Under a ceiling carriage a robot's column swivels ±185°. We want a shallow round dish, turning with the column, that hides the hole it comes through. You're doing the half on the motor side.

Datum: the swivel axis, with z measured down from the carriage cover's flat underside. The hole in that cover has a 352 mm radius. A stop horn on the column reaches x = 338 near y = 0, and its underside is at z = 66. The shoulder cover, which carries the dish, has its top edge at z = 73. Beyond x = 210 that edge runs 400 to 454 mm from the axis. A motor stands through the dish within 118 mm of x = −100, y = 128. The column passes through from x = −213 to 250 near y = 0, and up to y = 125 between x = 30 and 220. The other half meets yours at y = −59. Dish and shoulder cover go on together, moving toward −y. There is no load beyond its own weight. We build ten a year.

The dish only hides things, so it is 4 mm ABS, thermoformed as a plain round tray and then trimmed.

Its radius is 515 mm, about 160 mm more than the hole, so nobody sees in at an angle. The rim sits at z = 12, which leaves a running gap under the carriage cover. The tray is 61 mm deep. That puts its outer floor on the shoulder cover's edge, where it is bonded, and its inner floor 3 mm below the horn.

The shoulder cover's edge sets that radius. Beyond x = 210 the edge runs up to 454 mm from the axis, so the floor is flat to 459 mm and the sloping side starts outside it. A dish of 455 mm would hide the hole too, but its floor would be flat only to 400 mm. It would miss the edge there and leave a slot, about 25 mm wide at worst, into the shoulder cover. The other half's designer is asked for the same section, with the same radius and flat floor, so that the two match at the joint.

The opening runs from x = −240 to 290 and up to y = 254, with 40 mm corners. It clears the motor by 22 mm at the side and 8 mm at the end. It is open at the seam, so the half slides on past the column's web. The seam edge is at y = −58.5, half a millimetre short of the joint.

The model, in FreeCAD:

```python
"""Dish near. z = 0 is its rim, 12 below the carriage cover's underside, and z runs down."""

import math
import FreeCAD as App
import Part
from FreeCAD import Vector

WALL = 4
ROOM_PAST = 12  # how far the room in a shell runs past its rim
DISH_TOP, DISH_BOTTOM, DISH_RADIUS, DISH_FLAT, DISH_BAND = 446, 385, 515, 465, 32  # the flat floor reaches past the shoulder cover's edge
SHOULDER_SPLIT = -60
DISH_WINDOW = (-240, 290, 254)  # from, to, reach toward the motor side


def oblong(x0, x1, y0, y1, r):
    """The outline of a rectangle with round corners."""
    centres = [(x1 - r, y1 - r), (x0 + r, y1 - r), (x0 + r, y0 + r), (x1 - r, y0 + r)]
    arcs = [Part.makeCircle(r, Vector(x, y, 0), Vector(0, 0, 1), 90 * k, 90 * k + 90) for k, (x, y) in enumerate(centres)]
    edges = []
    for arc, following in zip(arcs, arcs[1:] + arcs[:1]):
        edges += [arc, Part.makeLine(arc.Vertexes[-1].Point, following.Vertexes[0].Point)]
    return Part.Wire(edges)


def round_corner(x, z, a, b, r, wall):
    """Start, middle and end of the arc in a corner between sides that face the angles a and b, moved in by wall."""
    middle = (a + b) / 2
    reach = r / math.cos((b - a) / 2)
    cx, cz = x - reach * math.cos(middle), z - reach * math.sin(middle)
    return [Vector(0, -cx - (r - wall) * math.cos(t), cz + (r - wall) * math.sin(t)) for t in (a, middle, b)]


def dish_body(wall=0):
    depth = DISH_TOP - DISH_BOTTOM
    rim = -ROOM_PAST * bool(wall)
    band = math.atan2(3, DISH_BAND + 20)  # the band leans in by 3 from z = -20 to its top
    slope = math.atan2(DISH_RADIUS - 2 - DISH_FLAT, depth - DISH_BAND)
    lower = round_corner(DISH_RADIUS - 2, DISH_BAND, band, slope, 20, wall)
    upper = round_corner(DISH_FLAT, depth, slope, math.pi / 2, 20, wall)

    # half section, drawn on the -y side of the axis
    start = Vector(0, lower[0].y - (lower[0].z - rim) * math.tan(band), rim)
    top = Vector(0, 0, depth - wall)
    bottom = Vector(0, 0, rim)
    section = Part.Wire([
        Part.makeLine(start, lower[0]),
        Part.Arc(*lower).toShape(),
        Part.makeLine(lower[2], upper[0]),
        Part.Arc(*upper).toShape(),
        Part.makeLine(upper[2], top),
        Part.makeLine(top, bottom),
        Part.makeLine(bottom, start),
    ])
    return Part.Face(section).revolve(Vector(0, 0, 0), Vector(0, 0, 1), 360)


FAR = 4000
DISH_SPLIT = SHOULDER_SPLIT + 1
DISH_OPENING = oblong(DISH_WINDOW[0], DISH_WINDOW[1], 2 * SHOULDER_SPLIT, DISH_WINDOW[2], 40)
side = 1

shell = dish_body().cut(dish_body(WALL))
shell = shell.common(Part.makeBox(2 * FAR, FAR, 2 * FAR, Vector(-FAR, DISH_SPLIT + side / 2, -FAR)))
shell = shell.cut(Part.Face(DISH_OPENING).extrude(Vector(0, 0, FAR)))

result = shell.removeSplitter()
Part.show(result)
```
